Design the shelf that carries the battery and a recording camera on a racing quadcopter. At full thrust the two press on it with 25 N.

Take x forward and y left from the craft's centre. The shelf rests on six M3 posts at (32, ±13), (-27, ±16) and (-69.5, ±9.5).

Two battery leads come up through a bought grommet at (13.5, -23). It needs a 10 mm hole and has a 13 mm flange. A pack thrown off in a crash yanks on it.

Behind the rear posts a video antenna runs aft along y = 0, its axis 6.5 mm below the shelf. Two cable ties, 2.5 x 0.9 mm, hold it up at x = -76.5 and -86.3.

Propellers of 127 mm turn at the shelf's own height, about (±66.1, ±81.6). Keep well clear of them. Build rate: 300 a year.

A flat sheet on six posts does the job: 1.5 mm 7075-T6, routed and anodised black.

The longest span is 59 mm between the front and middle posts. With all 25 N at its middle, the moment is 25 x 59 / 4 = 370 N mm. Three pairs of chevron windows leave about 19 mm of width at the narrowest place, so the stress is at most about 50 MPa, a tenth of yield.

The outline is about 38 mm wide in the middle and narrows toward the tail, where it passes the rear propellers with 4 mm to spare. An ear on the right edge carries the grommet outboard of the battery. Its ring narrows to 1.0 mm beside the 10 mm hole, the weakest place if a lead is yanked, and needs a pull test.

The tail runs back to x = -90, so both ties pass through pairs of slots 1.6 mm wide at y = ±3.3. Five slanted slots lighten the rear.

CAD program (CadQuery, mm):

```python
"""Deck."""

import cadquery as cq

DECK_T = 1.5
SIDES = (-1, 1)
CAGE_POST = (32, 13)
MID_POST = (-27, 16)
TAIL_POST = (-69.5, 9.5)
M3_CLEAR = 3.2
DECK_HALF = [(35.7, 8, 3), (35.7, 16.8, 3.7), (22, 17.5, 20), (0, 19, 20), (-21, 18.5, 8), (-28, 20.2, 4), (-35, 15.5, 20),
             (-63, 11.8, 8), (-70, 14, 5), (-90, 5.5, 2)]
DECK_NOTCH = (30, 0, 6)
GROMMET_AT, GROMMET_HOLE = (13.5, -23), 10
DECK_EAR = [(-2, -18.8, 8), (13, -33, 7.2), (26, -17.4, 6)]
CHEVRON = [(-6.5, 10.7, 1), (2.5, 10.7, 1), (9.5, 1.3, 1), (1.5, 1.3, 1)]
CHEVRON_PITCH = 15.2
VENT_X, VENT_PITCH, VENT_COUNT, VENT_L, VENT_W, VENT_LEAN = -28, 9, 5, 12, 2, 8
TIE_X, TIE_Y = (-76.5, -86.3), 3.3
TIE_W = 2.5
TIE_T = 0.9


def both_sides(point):
    return [(point[0], side * point[1]) for side in SIDES]


def mirrored(half):
    """The other half of an outline, in running order."""
    return [(x, -y, r) for x, y, r in reversed(half)]


def outline(corners):
    """A sketch from (x, y, radius) corners."""
    points = [corner[:2] for corner in corners]
    shape = cq.Sketch().polygon(points + points[:1])
    for x, y, radius in corners:
        if radius:
            shape = shape.vertices(cq.selectors.NearestToPointSelector((x, y, 0))).fillet(radius).reset()
    return shape


DECK_POSTS = both_sides(CAGE_POST) + both_sides(MID_POST) + both_sides(TAIL_POST)

right = [corner for corner in mirrored(DECK_HALF) if not DECK_EAR[0][0] <= corner[0] <= DECK_EAR[-1][0]]
deck = (
    cq.Workplane("XY")
    .placeSketch(outline([DECK_NOTCH] + DECK_HALF + right[:-2] + DECK_EAR + right[-2:]))
    .extrude(DECK_T)
)

chevrons = cq.Workplane("XY").placeSketch(outline(CHEVRON), outline(mirrored(CHEVRON))).extrude(DECK_T)
for k in (-1, 0, 1):
    deck = deck.cut(chevrons.translate((k * CHEVRON_PITCH, 0, 0)))

deck = (
    deck.pushPoints([(VENT_X - k * VENT_PITCH, 0) for k in range(VENT_COUNT)])
    .slot2D(VENT_L, VENT_W, 90 - VENT_LEAN)
    .cutBlind(DECK_T)
    .pushPoints([point for x in TIE_X for point in both_sides((x, TIE_Y))])
    .slot2D(TIE_W + TIE_T + 0.7, TIE_T + 0.7)
    .cutBlind(DECK_T)
    .pushPoints(DECK_POSTS)
    .circle(M3_CLEAR / 2)
    .cutBlind(DECK_T)
    .pushPoints([GROMMET_AT])
    .circle(GROMMET_HOLE / 2)
    .cutBlind(DECK_T)
)

result = deck
```
